- Covers a servo motor's tachometer and carries the encoder unit behind it. It comes off whenever an encoder is changed.
- Datum: end face of the motor's neck, z = 0, rearward positive.
- Neck: spigot 122, from z = -6.2 to 0, with O-ring; three M4 threads on a 109 circle, one of them straight below the axis.
- Encoder unit: spigot 70 with O-ring, its end face at z = 27; four M4 threads on 54 in that face, on the diagonals. The unit is 88 across, and the neck's screws must be reached past it from behind.
- Inside: flange of 100 to z = 0.2; clamp screws to z = 6.2 and radius 59, between the neck's screws; circuit board 94 across, z = 8 to 10, with plugs behind it; coupling 25 across from z = 17.5 through to the encoder.
- Load: the encoder unit's weight only.
- IP65, coolant splash. 3,000 a year.

This is a thin shell with deep screw wells, which a die gives directly; it is cast in A380 and turned at both ends so that the two spigot bores are true to each other.

The outside tapers from 128 to 122 mm over 39 mm, which serves as draft. Walls are about 3.5 mm. A 4 mm floor carries the encoder unit, and its 34 mm hole clears the coupling by 4.5 mm all round.

The three neck screws stand on a 109 mm circle, outside the 88 mm unit, so a straight key reaches them. They sit in wells of 7.4 mm that open to the rear. Only 4 mm of metal lies under each, and a bonded seal under the head keeps coolant out. The well bosses bear on the neck's end face, directly under the screws. Inside the 100 mm circle they are cut back by 0.6 mm to clear the tachometer's flange.

The part in FreeCAD (millimetres):

```python
"""Tacho housing. Y is up; z = 0 is its front rim, so the neck's end face lies at z = 6 here."""

import math
import FreeCAD as App
import Part
from FreeCAD import Vector

STOCK = 0.6  # machining stock on the die castings
PROUD = 0.2  # a clamped ring stands this far out of its seat
LEAD = 0.6  # lead-in chamfers
CLEAR_DRILL = {2.5: 2.9, 3: 3.4, 4: 4.5, 5: 5.5, 6: 6.6}
NECK_SPIGOT_D = 122
NECK_SPIGOT_L = 6
NECK_SCREW_R = 54.5
DRUM_SCREWS = (30, 150, 270)
CARRIER_FLANGE_D = 100
DRUM_L = 39
DRUM_D = 128
DRUM_END_D = 122
DRUM_WALL = 3.5
DRUM_HOLE_D, DRUM_FLOOR_T = 34, 4
WELL_D = 7.4
WELL_FLOOR = 10
WELL_WALL = 2.5
ADAPTER_SPIGOT_D = 70
ADAPTER_SPIGOT_L = 6
ADAPTER_CIRCLE = 54
Z_AXIS = Vector(0, 0, 1)


def polar(radius, degrees):
    return radius * math.cos(math.radians(degrees)), radius * math.sin(math.radians(degrees))


def circle_of(diameter, angles):
    return [polar(diameter / 2, a) for a in angles]


DIAGONALS = (45, 135, 225, 315)


def section(points):
    """Half a section through the axis, to be revolved; a third number rounds that corner."""
    places = [Vector(p[0], 0, p[1]) for p in points]
    count = len(points)
    corners = []
    for i, place in enumerate(places):
        if len(points[i]) < 3:
            corners.append([place])
            continue
        radius = points[i][2]
        back = (places[i - 1] - place).normalize()
        ahead = (places[(i + 1) % count] - place).normalize()
        half = back.getAngle(ahead) / 2
        setback = radius / math.tan(half)
        middle = (back + ahead).normalize() * (radius / math.sin(half) - radius)
        corners.append([place + back * setback, place + middle, place + ahead * setback])
    edges = []
    for i, corner in enumerate(corners):
        if len(corner) == 3:
            edges.append(Part.Arc(*corner).toShape())
        edges.append(Part.LineSegment(corner[-1], corners[(i + 1) % count][0]).toShape())
    return Part.Face(Part.Wire(edges))


DRUM_RECESS = DRUM_L - ADAPTER_SPIGOT_L
DRUM_FLOOR = DRUM_RECESS - DRUM_FLOOR_T
DRUM_RELIEF = NECK_SPIGOT_L + PROUD + 0.4  # the bosses clear the tachometer's carrier
DRUM_MOUTH = [
    (NECK_SPIGOT_D / 2 + LEAD, 0), (NECK_SPIGOT_D / 2, 2 * LEAD), (NECK_SPIGOT_D / 2, NECK_SPIGOT_L),
    (CARRIER_FLANGE_D / 2 + 1, NECK_SPIGOT_L), (CARRIER_FLANGE_D / 2, DRUM_RELIEF)]
DRUM_SEAT = [(ADAPTER_SPIGOT_D / 2 + LEAD, DRUM_L), (ADAPTER_SPIGOT_D / 2, DRUM_L - 2 * LEAD), (ADAPTER_SPIGOT_D / 2, DRUM_RECESS)]


def well_boss():
    start, radius = NECK_SPIGOT_L - STOCK, WELL_D / 2 + WELL_WALL - 0.5
    height = DRUM_L - 2 - start
    top_radius = radius + height * math.tan(math.radians(2))
    centre = Vector(NECK_SCREW_R, 0, start)
    nose = Part.makeCone(radius, top_radius, height, centre, Z_AXIS, 180)
    nose.rotate(centre, Z_AXIS, 90)
    flanks = Part.Face(Part.makePolygon([
        Vector(NECK_SCREW_R, -radius, start), Vector(NECK_SCREW_R, radius, start),
        Vector(NECK_SCREW_R, top_radius, start + height), Vector(NECK_SCREW_R, -top_radius, start + height),
        Vector(NECK_SCREW_R, -radius, start)]))
    boss = nose.fuse(flanks.extrude(Vector(DRUM_D / 2 - NECK_SCREW_R, 0, 0))).removeSplitter()
    return boss.common(Part.makeCone(DRUM_D / 2 - 1.5, DRUM_END_D / 2 - 1.5, DRUM_L))


def tacho_housing_casting():
    front, rear, seat, end = DRUM_D / 2, DRUM_END_D / 2, ADAPTER_SPIGOT_D / 2, DRUM_L + STOCK
    casting = section([
        (NECK_SPIGOT_D / 2 - STOCK, -STOCK), (front, -STOCK), (rear, end, 1.5), (seat - STOCK, end), (seat - STOCK - 0.3, DRUM_RECESS + STOCK),
        (DRUM_HOLE_D / 2, DRUM_RECESS + STOCK), (DRUM_HOLE_D / 2 + 0.3, DRUM_FLOOR), (seat + DRUM_WALL, DRUM_FLOOR, 2),
        (seat + DRUM_WALL + 0.5, DRUM_L - DRUM_WALL, 1.5), (rear - DRUM_WALL + 0.3, DRUM_L - DRUM_WALL, 1.5)]).revolve(Vector(), Z_AXIS, 360)
    boss = well_boss()
    casting = casting.multiFuse([boss.rotated(Vector(), Z_AXIS, angle) for angle in DRUM_SCREWS]).removeSplitter()
    wells = [
        Part.makeCone(WELL_D / 2 + 0.05, WELL_D / 2 + 0.8, DRUM_L - WELL_FLOOR, Vector(x, y, WELL_FLOOR + STOCK))
        for x, y in circle_of(2 * NECK_SCREW_R, DRUM_SCREWS)]
    return casting.cut(wells)


drum = tacho_housing_casting()
mouth = section([(0, -2), (DRUM_D, -2), (DRUM_D, 0), *DRUM_MOUTH, (0, DRUM_RELIEF)])
drum = drum.cut(mouth.revolve(Vector(), Z_AXIS, 360))
recess = section([(0, DRUM_L + 2), (DRUM_D, DRUM_L + 2), (DRUM_D, DRUM_L), *DRUM_SEAT, (0, DRUM_RECESS)])
drum = drum.cut(recess.revolve(Vector(), Z_AXIS, 360))
for x, y in circle_of(2 * NECK_SCREW_R, DRUM_SCREWS):
    drum = drum.cut(Part.makeCylinder(WELL_D / 2, DRUM_L - WELL_FLOOR, Vector(x, y, WELL_FLOOR)))
    drum = drum.cut(Part.makeCylinder(CLEAR_DRILL[4] / 2, DRUM_L, Vector(x, y, 0)))
for x, y in circle_of(ADAPTER_CIRCLE, DIAGONALS):
    drum = drum.cut(Part.makeCylinder(CLEAR_DRILL[4] / 2, DRUM_L, Vector(x, y, 0)))

result = drum.removeSplitter()
Part.show(result)
```
